- One of two carrying handles on a 7 kg robot, each on a side panel that leans inward at 45 degrees.
- Bolts to the panel with two M4 bolts from inside, 127 mm apart on a level line. The panel is 1.5 mm thick.
- The lid's edge lies 12 mm further up the panel than the bolts; from 2 mm behind the front bolt it slopes down toward the front, 4.2 mm in every 10. Keep clear of it.
- Normal lift: straight up, one hand on each handle.
- Worst case: the whole robot snatched up by one handle, 137 N, pulling up to 42 degrees outward from vertical.
- Bare hands, so no sharp edges and no bolt ends outside.
- Needed: 300 a year.

A bare sheet edge would cut into the fingers, so the handle is 2 mm 5052 with its top edge curled through 105 degrees at 8.5 mm outside radius, into a grip 11 mm across. The rest is laser cut and folded.

The curl ends at the top of the grip, so the fingers lift on the opening's upper edge. Left bare, that would be a 2 mm sheet edge with square corners, and would miss the need for no sharp edges. So a U-shaped edging of soft rubber, 6 mm across and 2 mm thick under the sheet, is glued along its straight 84 mm. The curl begins 2.5 mm above the edge, so the edging's lips are at most 5 mm high and soft enough to follow it. The blank's cut edges are all rounded to 0.5 mm on a brush machine before folding.

The opening rises 26.5 mm from the fold, which leaves 26.5 - 2 = 24.5 mm under the edging, measured along the leg. The leg leans 30 degrees over the panel, so the fingers have less: square to the panel, the edging's inner lip is 24.5 x cos 30 - 4 x sin 30 = 19 mm away. That is tight for thick fingers. Leg and opening are 2 mm taller for it than a bare edge would need; that takes the stress below from 76 to 79 MPa. The edging and the 0.5 mm radii aren't modelled.

The leg stands 15 degrees off vertical when the panel leans at 45. That puts the grip's centre within about 1 mm of straight above the fold, so a normal lift hardly bends it. In the worst case the pull passes 20.7 mm from the fold. The two posts are 27 mm wide, 18 mm³ of section each: 137 x 20.7 / 36 = 79 MPa, well under the yield of about 190.

The opening between the posts is 98 mm wide, for four fingers. Each foot has a 5.4 mm hole for a pressed-in closed nut, so the bolts end out of sight. The hole begins only 1.9 mm from the bend, less than one sheet thickness, and would be pulled oval if it were cut to size in the flat. So it is cut at 3 mm and drilled to 5.4 mm after folding, from the panel's side, as the leg hangs over the other. The rear foot stops 6 mm short of the lid; the front foot's rounded corner comes within 1.9 mm of the lid's slope, and still clears it. Grip ends and all the toes' corners are rounded. The toes' inner corners lie beside the fingers, which square ones would scratch, so they have the same 7 mm radius as the outer ones.

The model, in build123d:

```python
"""Handle. x along the grip from midway between the bolts, y up the leaning panel from its lower edge, 107 below the bolts, z out from the panel's outer face."""

import math
from build123d import *

SKIN = 1.5  # the side panel; a fold's inside radius is one thickness
PLATE = 2  # the handle
CLINCH = {3: (4.2, 6.3, 1.5), 4: (5.4, 7.9, 2), 6: (8.7, 11, 4)}  # self-clinching nut: hole, body, height
HALF_WIDTH = 190
SIDE_TOP = 157
SHOULDER_LEAN = 45
HANDLE_BOLTS_X, HANDLE_BOLT_UP = (-170, -43), 107
HANDLE_LENGTH, HANDLE_WINDOW, HANDLE_WINDOW_RISE, HANDLE_CORNER = 152, 98, 26.5, 7  # 2 of the rise is for the rubber edging
HANDLE_TOE, HANDLE_HEEL, HANDLE_LEG, HANDLE_LEAN = 113, 95.5, 29, 30
HANDLE_ROLL, HANDLE_CURL = 8.5, 105  # the grip: outside radius, angle
GRIP_CORNER, GRIP_RUN_OUT = 15, 0.4  # its corners, and how far their cut runs past the edges


def meet(a, b, c):
    """The point that three planes share."""
    (p, q, r), (i, j, k) = [s.z_dir for s in (a, b, c)], [s.z_dir.dot(s.origin) for s in (a, b, c)]
    return (q.cross(r) * i + r.cross(p) * j + p.cross(q) * k) / p.dot(q.cross(r))


def on(plane, x, y, turn=0):
    """A seat at x, y of a plane."""
    way = plane.x_dir * math.cos(math.radians(turn)) + plane.y_dir * math.sin(math.radians(turn))
    return Plane(plane.from_local_coords((x, y, 0)), way, plane.z_dir)


SHOULDER = Plane((0, -HALF_WIDTH, SIDE_TOP), (1, 0, 0), Vector(0, -1, 0).rotate(Axis.X, -SHOULDER_LEAN))
HANDLE = on(SHOULDER, sum(HANDLE_BOLTS_X) / 2, 0)


def wall(plane, *bounds):
    """The corners of a flat wall in a plane, which the other planes bound in turn."""
    return [meet(plane, a, b) for a, b in zip(bounds, bounds[1:] + bounds[:1])]


def drawn(plane, corners):
    return [plane.from_local_coords((x, y, 0)) for x, y in corners]


def sides(corners):
    return list(zip(corners, corners[1:] + corners[:1]))


def normal(corners):
    return sum((a.cross(b) for a, b in sides(corners)), Vector()).normalized()


def shared_edge(first, second):
    """The numbers of the edges along which two walls meet, or None."""
    for i, (a, b) in enumerate(sides(first)):
        way = (b - a).normalized()
        for j, (c, d) in enumerate(sides(second)):
            low, high = sorted((p - a).dot(way) for p in (c, d))
            if all((p - a).cross(way).length < 1e-3 for p in (c, d)) and min(high, (b - a).length) - max(low, 0) > 1:
                return i, j


def folded(out, *walls, t=SKIN):
    """One sheet, t thick behind the walls' faces. The first wall looks toward out; each further one is bent from an earlier one that it meets."""
    walls = [w if k or normal(w).dot(Vector(out)) > 0 else w[::-1] for k, w in enumerate(walls)]
    setback, bends = {}, []
    for k in range(1, len(walls)):
        parent = next(p for p in range(k) if shared_edge(walls[p], walls[k]))
        i, j = shared_edge(walls[parent], walls[k])
        (a, b), (c, d) = sides(walls[parent])[i], sides(walls[k])[j]
        if (b - a).dot(d - c) > 0:
            walls[k] = walls[k][::-1]
            i, j = shared_edge(walls[parent], walls[k])
        angle = -normal(walls[parent]).get_signed_angle(normal(walls[k]), a - b)
        radius = 2 * t if angle > 0 else t
        setback[parent, i] = setback[k, j] = radius * math.tan(math.radians(abs(angle)) / 2)
        bends.append((parent, i, k, j, angle, radius))
    flats = []
    for k, corners in enumerate(walls):
        face = Plane(corners[0], z_dir=normal(corners))
        edges = [Plane(a, z_dir=face.z_dir.cross(b - a)).offset(setback.get((k, i), 0)) for i, (a, b) in enumerate(sides(corners))]
        flats.append(wall(face, edges[-1], *edges[:-1]))
    solids = [Solid.extrude(Face(Wire.make_polygon(corners)), normal(corners) * -t) for corners in flats]
    for parent, i, k, j, angle, radius in bends:
        (a, b), n = sides(flats[parent])[i], normal(flats[parent])
        way = (b - a).normalized()
        low, high = sorted((p - a).dot(way) for p in sides(flats[k])[j])
        p, q = a + way * max(low, 0), a + way * min(high, (b - a).length)
        axis = Axis(p - n * math.copysign(radius, angle), way * math.copysign(1, angle))
        solids.append(Solid.revolve(Face(Wire.make_polygon([p, q, q - n * t, p - n * t])), abs(angle), axis))
    return solids[0].fuse(*solids[1:], tol=1e-4)


def cut_through():
    """Cuts every waiting sketch through the sheet that it lies on."""
    extrude(amount=PLATE + 0.1, both=True, mode=Mode.SUBTRACT)


HANDLE_FACE = Plane((0, HANDLE_HEEL, 0), (1, 0, 0), Vector(0, -1, 0).rotate(Axis.X, -HANDLE_LEAN))

half, face = HANDLE_LENGTH / 2, HANDLE_FACE
leg = drawn(face, [(-half, 0), (half, 0), (half, HANDLE_LEG), (-half, HANDLE_LEG)])
foot = [(half, HANDLE_HEEL), (HANDLE_WINDOW / 2, HANDLE_HEEL), (HANDLE_WINDOW / 2, HANDLE_TOE), (half, HANDLE_TOE)]
roll = Axis(face.from_local_coords((0, HANDLE_LEG, -HANDLE_ROLL)), -face.x_dir)
with BuildPart() as handle:
    add(folded(face.z_dir, leg, *(drawn(Plane.XY, [(way * x, y) for x, y in foot]) for way in (-1, 1)), t=PLATE))
    toes = handle.edges().filter_by(Axis.Z).group_by(Axis.Y)[-1]
    fillet(toes, HANDLE_CORNER)
    revolve(handle.faces().sort_by(Axis(face.origin, face.y_dir))[-1], roll, HANDLE_CURL)
    for way in (-1, 1):  # the grip's corners are rounded in the flat, and curl with it
        for turn in map(math.radians, range(5, 90, 10)):
            out = face.z_dir.rotate(roll, (HANDLE_CURL + math.degrees(GRIP_RUN_OUT / HANDLE_ROLL)) * math.sin(turn))
            middle = roll.position + out * (HANDLE_ROLL - PLATE / 2) + face.x_dir * way * (half + GRIP_RUN_OUT + GRIP_CORNER * math.cos(turn))
            with BuildSketch(Plane(middle, face.x_dir, out.cross(face.x_dir))):
                Rectangle(2 * GRIP_CORNER, 2 * PLATE)
        loft(mode=Mode.SUBTRACT)
    with BuildSketch(face):
        RectangleRounded(HANDLE_WINDOW, 2 * HANDLE_WINDOW_RISE, HANDLE_CORNER)
    cut_through()
    with Locations(*[(x - HANDLE.origin.X, HANDLE_BOLT_UP, PLATE) for x in HANDLE_BOLTS_X]):
        Hole(CLINCH[4][0] / 2, PLATE)  # cut at 3 mm, and drilled to this size after folding

result = handle.part
```
